- Base structure of a 3.2 kg robot vacuum; everything else mounts on it. 500,000 a year, for dusty rooms.
- Datum: midway between the drive wheels, on the floor; x forward, y left, z up (mm).
- Room: radius 165, z 12 to 77. The dirt bin and the blower take the space behind x −75, from y 87 to −100, widening to −117 at x −119. Between z 31 and 59 the blower's motor reaches out to y 107.
- Wheel modules: faces at z 54; fixings (−46, ±123), (80, ±123), (58, ±78.5).
- Cleaning head: faces at z 54; fixings (36, ±78), (−54, 112), (−54, −109).
- Side brush drive: face at z 28; fixings (80, −78.5), (109, −102).
- Caster at (135, 0): turns in a 46 mm round space up to z 36.5; its 6 mm stem needs guiding to z 46.
- Battery: x 34 to 81, y ±36.5, top at z 59. Main board's underside: z 67.
- Top shell: faces at z 75; fixings (92, ±122), (−58, ±132), (−62, ±48).
- Bottom cover: fixings (99, ±58.5) with faces at z 16, (−36, ±147) at z 18.5, (−91, 126.5) at z 21.
- Low at the front: floor tracker at (101.5, 87.5); charging pads at (129.5, ±44), seated at z 12.6; camera's faces at z 48, fixings (143, ±11).
- Bumper: slides 4 back, guided at (12, ±157); hits walls at 0.3 m/s.

The mounting faces lie at many heights, and a plate with separate brackets would need dozens of joints. One ABS injection moulding forms them all.

A 3 mm deck at z 62 to 65 is the backbone. The wheel and head fixings are 6.2 mm bosses that hang only 8 mm below it, so they stay stiff. The side brush, lower down, gets long posts that are cored out from above to avoid sink marks.

At the front the deck drops into a tray with a 2 mm floor at z 19, which holds low sensors and the caster's well. The battery's well adjoins it. The caster's stem runs in a 10 mm boss with a 6.25 mm bore. Six 2 mm braces lead a knock from a door strip into the well's wall.

The bumper ends on a rib in the middle and on a flat at each side, so its switches don't take the blow. Corners between walls and deck are rounded by about 1 mm. The 40 mm high wall beside the bin has its 1 mm radius along the outer side, since a sharp corner there would be the first place to crack when the wall is bent; its inner side is flush with the deck's edge.

The part in build123d (millimetres):

```python
"""Chassis. A deck with the module wells hanging under it and a sensor tray sunk in its front"""

import math
from build123d import *

DRAFT, SHORT_DRAFT, SHUT_OFF = 0.6, 1, 5  # the last where one half of a mould closes on the other
WALL = 2
PILOT = 2.3
SMALL_PILOT = 1.75
PRESS = 0.05
GLUE = 0.1
COVE = 1
SKIRT_Z = 21.3
DECK_R, DECK_Z, DECK_TOP = 160, 62, 65
TRAY_Z, TRAY_X = 19, 82
SHELL_SCREWS = [(x, s * y) for x, y in ((92, 122), (-58, 132), (-62, 48)) for s in (1, -1)]
SHELL_SEAT = 77
COVER_SCREWS = [(99, 58.5, 14), (99, -58.5, 14), (-36, 147, 16.5), (-36, -147, 16.5), (-91, 126.5, 19)]  # x, y, seat
CLIFF_ANGLES = (15, -15, 67, -67, 114, -114)
CLIFF_R = 158.5
CLIFF_TOP = 22.5
CLIFF_PEG = (157.5, 9)  # radius, and distance from the sensor's middle
CASTER_X = 135
CASTER_WELL_D = 46
CASTER_ROOF = 36.5
CASTER_BOSS_Z = 46
STEM_D = 6
TRACKER, TRACKER_D, TRACKER_ROOF = (101.5, 87.5), 26, 30
PAD_X = 129.5
PAD_Y = 44
PAD_SIZE = (20, 16)
PAD_Z = 12.1
PAD_T = 0.5
SPEAKER, SPEAKER_D = (101, -30), 24
CAMERA_Z, CAMERA_SCREWS, CAMERA_NOTCH = 48, [(143, 11), (143, -11)], (149, 17.5)  # the notch's back, and half its width
BUMPER_X = 1.5
BUMPER_Z = 24.3
BUMPER_STOP = 164.1  # a rib on the caster well takes the knock
BUMPER_SCREW_R, BUMPER_ANGLES = 165.7, (30, -30, 41, -41, 52, -52, 80, -80)
GUIDE = (12, 157)
KEEPER_R, KEEPER_ANGLES = 156, BUMPER_ANGLES[:2]  # posts over two tongues of its strip keep its front from rising
BUMPER_SPRING = (98, 118, 116)  # from x, to x, y
BUMP_STOP = 138  # a flat of the deck under each bump switch takes a knock off the middle
BUMP_SWITCH = (BUMP_STOP - 0.2, 81.6)
RECEIVERS = [(153, 30), (153, -30)]
WALL_SENSOR = (79, -131.5)
PIVOT = (66, 24)
DROP = 25
ARM_SCREWS = [(24, 30), (-8, 54.5), (-14, 21.5)]
MOUNT_SCREWS = [(-46, 123), (80, 123), (58, 78.5)]
EAR_Z = 54  # the modules' ears bear on the chassis here
SPRING_POST = (60.5, 64.5)  # back and front of a post on the wheel's arm, which stands up through the deck's opening
STOP_PEG, STOP_PEG_D, DROP_SWITCH_Y = (66, 72.7), 5, 116.5
CARRIER_SCREWS = [(36, 78), (36, -78), (-54, 112), (-54, -109)]
BRUSH_CASE_Z = (17, 18.5, 26.5, 28)  # underside, floor, rim, lid
BRUSH_SCREWS = [(80, -78.5), (109, -102)]
BIN_X, BIN_Y, BIN_SIDE, BIN_TOP = -75, 64, ((-75, -100), (-119, -117)), 73.5
BIN_SWITCH = (BIN_X, -75)
PAWL = (-89.5, -114)
PAWL_D = 3.6
BOARD_Z = 67
BOARD_SCREWS = [(21, 42), (21, -42), (62, 60), (62, -60), (77, 76), (107, -76)]
PROCESSOR_SCREWS = [(-35, -27), (-35, 23)]
BATTERY_TOP = 59
BATTERY_PLUG = (74, 0)
MODULE_PLUGS = {"left wheel": (46, 98, 0), "right wheel": (46, -98, 0), "head": (-64.3, 94, 90), "brush": (91, -106, 0)}
MODULE_SOCKET = (18, 7)
CLIFF_LEADS = (18.5, -18.5, 62.4, -62.4, 117, -117)  # notches in the deck's rim, which take the leads from the side
DOCK_WALL = 3


def polar(r, angle, at=(0, 0)):
    return at[0] + r * math.cos(math.radians(angle)), at[1] + r * math.sin(math.radians(angle))


def bearing(a, b):
    return math.degrees(math.atan2(b[1] - a[1], b[0] - a[0]))


def swung(point, about, angle):
    return polar(math.dist(point, about), bearing(about, point) + angle, about)


def shape(*corners):
    """A face through corners (x, y) or (x, y, radius)."""
    face = Face(Wire.make_polygon([c[:2] for c in corners]))
    for x, y, r in (c for c in corners if len(c) == 3 and c[2]):
        face = face.fillet_2d(r, [face.vertices().sort_by_distance((x, y, 0))[0]])
    return face if face.normal_at().Z > 0 else -face


def rect(x0, x1, y0, y1, r=0):
    y0, y1 = sorted((y0, y1))
    return shape((x0, y0, r), (x1, y0, r), (x1, y1, r), (x0, y1, r))


def disc(d, at=(0, 0)):
    return Face(Wire.make_circle(d / 2, Plane(origin=(at[0], at[1], 0))))


def ring(d, bore, at=(0, 0)):
    return less(disc(d, at), disc(bore, at))


def bar(a, b, w):
    way = bearing(a, b)
    return shape(polar(w / 2, way + 90, a), polar(w / 2, way - 90, a), polar(w / 2, way - 90, b), polar(w / 2, way + 90, b))


def joined(first, *others):
    return first.fuse(*others).clean().faces()[0]


def less(face, *others):
    return Compound(face.cut(*others).faces()).faces().sort_by(SortBy.AREA)[-1]


def prism(face, z0, z1, draft=None):
    """The face drawn from z0 to z1, narrowing by the draft; steps up to 3 high go without, and low walls get more."""
    height = abs(z1 - z0)
    draft = (0 if height < 3.01 else SHORT_DRAFT if height < 16.5 else DRAFT) if draft is None else draft
    solid = Solid.extrude(face.moved(Pos(0, 0, z0)), (0, 0, z1 - z0))
    if not draft:
        return solid
    sides = [f for f in solid.faces() if abs(f.normal_at().Z) < 0.5]
    return solid.draft(sides, Plane(origin=(0, 0, z0), z_dir=(0, 0, z1 - z0)), draft)


def pad(faces, z0, z1, draft=None, on=Plane.XY, mode=Mode.ADD):
    """Extrudes one sketch, or a pattern of them, onto the piece that is being built."""
    add([on.location * prism(f, z0, z1, draft) for f in (faces if isinstance(faces, list) else [faces])], mode=mode)


def pocket(faces, mouth, floor, draft=None, on=Plane.XY):
    pad(faces, mouth, floor, draft, on, Mode.SUBTRACT)


def level_edges(solid, z):
    return solid.edges().filter_by(Plane.XY).filter_by_position(Axis.Z, z - 0.01, z + 0.01)


def rounded(face, z0, z1, radius, draft=None):
    """A prism whose edges at z1 are rounded."""
    solid = prism(face, z0, z1, draft)
    return solid.fillet(radius, level_edges(solid, z1))


def divided(room, ribs, z, radius):
    """A room less its ribs, with a cove along its floor or ceiling at z, and wherever a rib meets a wall."""
    bays = (room - ribs).solid()
    upright = [edge for edge in new_edges(room, *ribs, combined=bays) if abs(edge.tangent_at().Z) > 0.9]
    return bays.fillet(radius, [*level_edges(bays, z), *upright])


def discs(d, places):
    return [disc(d, at) for at in places]


def holes(d, places, z0, z1, on=Plane.XY):
    pocket(discs(d, places), z0, z1, 0, on)


def turned(*corners, at=(0, 0), start=0, arc=360):
    """A profile of (radius, z) revolved about an upright axis."""
    return Solid.revolve(Plane.XZ.location * shape(*corners), arc, Axis.Z).moved(Location((at[0], at[1], 0), (0, 0, start)))


def long_post(at, root, tip, d=7.4):
    """A screw post, cored out from behind the wall that carries it."""
    way = math.copysign(1, tip - root)
    pad(disc(d, at), root, tip)
    pocket(disc(d - 3, at), root - way * DOCK_WALL, tip - way * 11)
    holes(PILOT, [at], tip, tip - way * 9.5)


BUMPER_SCREWS = [polar(BUMPER_SCREW_R, a, (BUMPER_X, 0)) for a in BUMPER_ANGLES]
CLIFF_POSTS = [swung((CLIFF_PEG[0], -math.copysign(CLIFF_PEG[1], a)), (0, 0), a) for a in CLIFF_ANGLES]
KEEPERS = [polar(KEEPER_R, a, (BUMPER_X, 0)) for a in KEEPER_ANGLES]
BUMP_STOP_Y = BUMPER_SCREWS[0][1]
DROP_STOP = swung(STOP_PEG, PIVOT, DROP)[0] - STOP_PEG_D / 2
DROP_SWITCH = (DROP_STOP, DROP_SWITCH_Y)  # pressed over the last degree, so that a threshold doesn't trip it; the peg's draft keeps it off the body
SWITCHES = [(x, s * y, 0) for x, y in (BUMP_SWITCH, DROP_SWITCH) for s in (1, -1)] + [(*BIN_SWITCH, 180)]


def bin_bay(gap):
    """The bin's plan, run out past the rim."""
    way = bearing(*BIN_SIDE)
    a, b = polar(gap, way + 90, BIN_SIDE[0]), polar(gap, way + 90, polar(120, way, BIN_SIDE[0]))
    return shape((BIN_X + gap, a[1] + 0.6 * gap * math.tan(math.radians(way))), (BIN_X + gap, BIN_Y + gap), (b[0], BIN_Y + gap), b)


def tray_outline():
    sides = shape((TRAY_X, -68), (138, -68, 6), (152, -17), (152, 17), (138, 68, 4), (126, 72, 4), (118, 107, 12), (TRAY_X, 107, 4))
    return joined(sides, disc(CASTER_WELL_D + 5, (CASTER_X, 0)))


def tray_room(by):
    sides = shape((TRAY_X + by, by - 68, 4.5 - by), (138 - 0.8 * by, by - 68, 6 - by), (152 - by, -17), (152 - by, 17), (138 - 0.8 * by, 68 - 0.8 * by, 2),
                  (126 - 0.8 * by, 72 - 0.8 * by, 4 + by), (118 - 0.8 * by, 107 - by, 12 - by), (TRAY_X + by, 107 - by, 4.5 - by))
    room = joined(sides, disc(CASTER_WELL_D + 5 - 2 * by, (CASTER_X, 0)))
    return room.fillet_2d(3, room.vertices().filter_by_position(Axis.X, 145, 170))


def pad_plan(side, grow=0, wider=0):
    return rect(PAD_X - PAD_SIZE[0] / 2 - grow, PAD_X + PAD_SIZE[0] / 2 + grow, side * (PAD_Y - PAD_SIZE[1] / 2 - grow - wider),
                side * (PAD_Y + PAD_SIZE[1] / 2 + grow + wider))


def put_at(face, spot):
    """The face moved to x, y and turned."""
    return face.moved(Location((spot[0], spot[1], 0), (0, 0, spot[2])))


def centred(size, grow=0):
    return rect(-size[0] / 2 - grow, size[0] / 2 + grow, -size[1] / 2 - grow, size[1] / 2 + grow)


def switch_holes():
    """The two holes of a subminiature microswitch, 6.5 apart, from the middle of its face."""
    return [(-5, y) for y in (-3.25, 3.25)]


def camera_notch(grow=0):
    x, half = CAMERA_NOTCH
    return prism(rect(x - grow, 200, -half - grow, half + grow), DECK_TOP, CAMERA_Z - grow, SHUT_OFF)


def tray_well(d, top, at):
    """The outside of a well, with a cove where it rises from the tray's floor."""
    r, floor = d / 2, TRAY_Z + WALL
    return turned((0, TRAY_Z), (r + 2 * COVE, TRAY_Z), (r + 2 * COVE, floor), (r, floor, COVE), (r - 0.2, top), (0, top), at=at, start=20)


caster, sides = (CASTER_X, 0), (1, -1)
with BuildPart() as part:
    bays = [bin_bay(1.5), rect(-170, -73, 60, 87), shape((-87, -100), (-87, -118), polar(149, -125.5), polar(149, -121), polar(170, -121), (-170, -120))]
    pad(less(disc(2 * DECK_R), *bays), DECK_Z, DECK_TOP)
    pad(bar(polar(147, -126), polar(151, -126), 7), DECK_Z, DECK_TOP)  # seat and tongue for the release button's spring
    pad(bar(polar(150, -126), polar(160.5, -126), 2.4), DECK_Z, DECK_TOP)
    pad(disc(3.4, polar(1.7 + PAWL_D / 2 + 0.12, -60, PAWL)), DECK_Z, DECK_TOP)  # and its stop
    # front tray with the caster and tracker wells, and the battery's well behind it
    block = joined(tray_outline(), rect(30.7, TRAY_X + 2.7, -70.2, 70.2, 2.2))
    block = block.fillet_2d(COVE, [block.vertices().sort_by_distance((TRAY_X, 70.2, 0))[0]])
    pad(block, DECK_TOP, TRAY_Z)
    add(camera_notch(), mode=Mode.SUBTRACT)
    roots = [e for e in level_edges(part.part, DECK_Z) if e.distance_to(block.moved(Pos(0, 0, DECK_Z))) < 0.1]
    fillet([e for e in roots if abs(e.center().Y) > CAMERA_NOTCH[1] or e.center().X < TRAY_X], COVE)
    braces = [bar(caster, polar(CASTER_WELL_D / 2 + 0.6, a, caster), WALL) for a in (0, 54, -54, 120, -120, 180)]  # they lead a sill's knock into the well's wall
    boss = prism(joined(disc(STEM_D + 2 * WALL, caster), *braces), CASTER_ROOF + 1, CASTER_BOSS_Z)
    braced = (tray_well(CASTER_WELL_D + 3.4, CASTER_ROOF + WALL, caster) + boss).solid()
    braced = braced.fillet(0.8 * COVE, [e for e in level_edges(braced, CASTER_ROOF + WALL) if not e.is_closed])
    wells = [braced, tray_well(TRACKER_D + 3.6, TRACKER_ROOF + 3, TRACKER)]
    add(rounded(tray_room(2.7), DECK_TOP, TRAY_Z + WALL, COVE) - wells, mode=Mode.SUBTRACT)
    add([rounded(disc(CASTER_WELL_D, caster), TRAY_Z, CASTER_ROOF, COVE), rounded(disc(TRACKER_D, TRACKER), TRAY_Z, TRACKER_ROOF, COVE)], mode=Mode.SUBTRACT)
    holes(STEM_D + 0.25, [caster], CASTER_ROOF, CASTER_BOSS_Z)
    pad(discs(5, CAMERA_SCREWS), CASTER_ROOF + 1, CAMERA_Z)
    holes(SMALL_PILOT, CAMERA_SCREWS, CAMERA_Z, CAMERA_Z - 7)
    holes(12 + GLUE, [TRACKER], TRACKER_ROOF, TRACKER_ROOF + 3)
    pad(ring(SPEAKER_D + 3, SPEAKER_D + 0.3, SPEAKER), TRAY_Z + WALL, TRAY_Z + 5)
    holes(3, [SPEAKER, *[polar(6, a, SPEAKER) for a in range(0, 360, 60)]], TRAY_Z, TRAY_Z + WALL)
    pad([pad_plan(s, -0.5, 3) for s in sides], TRAY_Z, PAD_Z + PAD_T)
    rooms = [prism(pad_plan(s, -2.1, 3), TRAY_Z + WALL, PAD_Z + PAD_T + 1.6) for s in sides]
    add([room.fillet(0.8 * COVE, room.edges().sort_by(Axis.Z)[:8]) for room in rooms], mode=Mode.SUBTRACT)
    pocket([rect(PAD_X - 3.2, PAD_X + 3.2, s * PAD_Y + e * 6.9, s * PAD_Y + e * 8.2) for s in sides for e in sides], PAD_Z, PAD_Z + 3)
    # walls of the battery well, the wheel wells and the bin bay
    ribs = [prism(rect(0, 100, s * 37, s * 39.8), DECK_Z, 22) for s in sides]
    add(divided(prism(rect(33.25, TRAY_X + 0.45, -67.65, 67.65, COVE + 0.6), TRAY_Z, DECK_Z), ribs, DECK_Z, COVE), mode=Mode.SUBTRACT)
    pad([rect(36, 68, s * 20, s * 21.6) for s in sides], DECK_Z, BATTERY_TOP)
    pad([rect(-34, 48, s * 149, s * 151.8) for s in sides], DECK_Z, 25)
    pad([disc(4.5, (GUIDE[0], s * GUIDE[1])) for s in sides], DECK_Z, SKIRT_Z)  # the bumper's guides
    pad([rect(GUIDE[0] - 1.5, GUIDE[0] + 1.5, s * 150, s * GUIDE[1]) for s in sides], DECK_Z, BUMPER_Z + 0.3)
    fillet([part.edges().sort_by_distance((GUIDE[0] + e * 1.3, s * 151.6, 43))[0] for s in sides for e in sides], 0.75 * COVE)
    fillet([e for e in level_edges(part.part, DECK_Z).filter_by(Axis.X) if abs(e.center().Y) > 148], 0.75 * COVE)
    pad(bar((-72, -101.6), (-87, -107.4), 2.2), DECK_Z, 22)
    fillet(part.edges().sort_by_distance((-79.1, -105.5, DECK_Z))[0], COVE)  # its outer root; its inner side is flush with the deck's edge
    pad(bar((-76, -103.4), (-85, -106.9), 1.8), DECK_TOP, BIN_TOP - 0.2)  # the bin's right rail
    # cliff sensor posts
    pad(discs(4.4, CLIFF_POSTS), DECK_Z, CLIFF_TOP)
    pad(discs(2.4, CLIFF_POSTS), CLIFF_TOP, CLIFF_TOP - 3.5, 0)
    # screw bosses
    modules = CARRIER_SCREWS + [(x, s * y) for x, y in MOUNT_SCREWS for s in sides]
    pad(discs(6.2, modules), DECK_Z, EAR_Z)
    holes(PILOT, modules, EAR_Z, DECK_Z + 0.5)
    for x, y, seat in COVER_SCREWS[:2]:
        pad(disc(6.2, (x, y)), TRAY_Z + 1, seat + WALL)
        pad(disc(6.2, (x, y)), TRAY_Z + 1, 26)
        holes(PILOT, [(x, y)], seat + WALL, 24.5)
    for x, y, seat in COVER_SCREWS[2:]:
        long_post((x, y), DECK_Z, seat + WALL)
    for at in BRUSH_SCREWS:
        long_post(at, DECK_Z, BRUSH_CASE_Z[3])
    pad(discs(6.2, SHELL_SCREWS), DECK_TOP, SHELL_SEAT - WALL)
    holes(PILOT, SHELL_SCREWS, SHELL_SEAT - WALL, DECK_TOP + 1)
    pad(discs(5, BOARD_SCREWS + PROCESSOR_SCREWS), DECK_TOP, BOARD_Z)
    holes(SMALL_PILOT, BOARD_SCREWS + PROCESSOR_SCREWS, BOARD_Z, DECK_Z - 0.5)
    # openings in the deck
    wheel_opening = [(-43.4, 106.5), (34, 106.5), (34, 128), (62.6, 128), (62.6, 113.5), (69.4, 113.5), (69.4, 134.5), (SPRING_POST[1] + 1, 134.5),
                     (SPRING_POST[1] + 1, 141.2), (57.8, 141.2), (52, 147), (-15, 147), (-22, 142.3), (-43.4, 142.3)]
    pocket([shape(*[(x, s * y) for x, y in wheel_opening]) for s in sides], DECK_TOP, DECK_Z)
    pocket([rect(-8, 25, 46, 110), rect(BATTERY_PLUG[0] - 3.5, BATTERY_PLUG[0] + 3.5, -11, 11)], DECK_TOP, DECK_Z)
    pocket([rect(BUMPER_SPRING[0], 120, s * BUMPER_SPRING[2] + e * 1.3, s * BUMPER_SPRING[2] + e * 3.4) for s in sides for e in sides], DECK_TOP, DECK_Z)
    pocket([put_at(centred(MODULE_SOCKET, 0.1), spot) for spot in MODULE_PLUGS.values()], DECK_TOP, DECK_Z)
    holes(5, [polar(CLIFF_R, a) for a in CLIFF_LEADS], DECK_TOP, DECK_Z)
    holes(2 + GLUE, RECEIVERS + [WALL_SENSOR], DECK_TOP, DECK_Z)
    # pegs for the microswitches, and the stops of the wheel arms and the bumper
    pad([put_at(peg, switch) for switch in SWITCHES for peg in discs(2 + PRESS, switch_holes())], DECK_TOP, DECK_TOP + 4, 0)
    x, z = ARM_SCREWS[1]
    ledges = [rect(x - 1.5, x + 1.5, s * 140.9, s * 150) for s in sides]
    pad(ledges, DECK_Z, DECK_TOP)
    pad(ledges, DECK_Z, z + 2.55)
    pad([rect(35, DROP_STOP + 0.03, s * 124.6, s * 127.4) for s in sides], DECK_TOP, DECK_TOP + 6)
    pad(rect(159, BUMPER_STOP, -1.5, 1.5), CAMERA_Z, BUMPER_Z)
    pad([rect(BUMP_STOP - 4, BUMP_STOP, s * (BUMP_STOP_Y - 3), s * (BUMP_STOP_Y + 3)) for s in sides], DECK_Z, DECK_TOP)
    pocket([rect(BUMP_STOP, DECK_R, s * (BUMP_STOP_Y - 3), s * (BUMP_STOP_Y + 3)) for s in sides], DECK_TOP, DECK_Z)
    pad(discs(4.4, KEEPERS), DECK_Z, BUMPER_Z + 0.3)

result = part.part
```
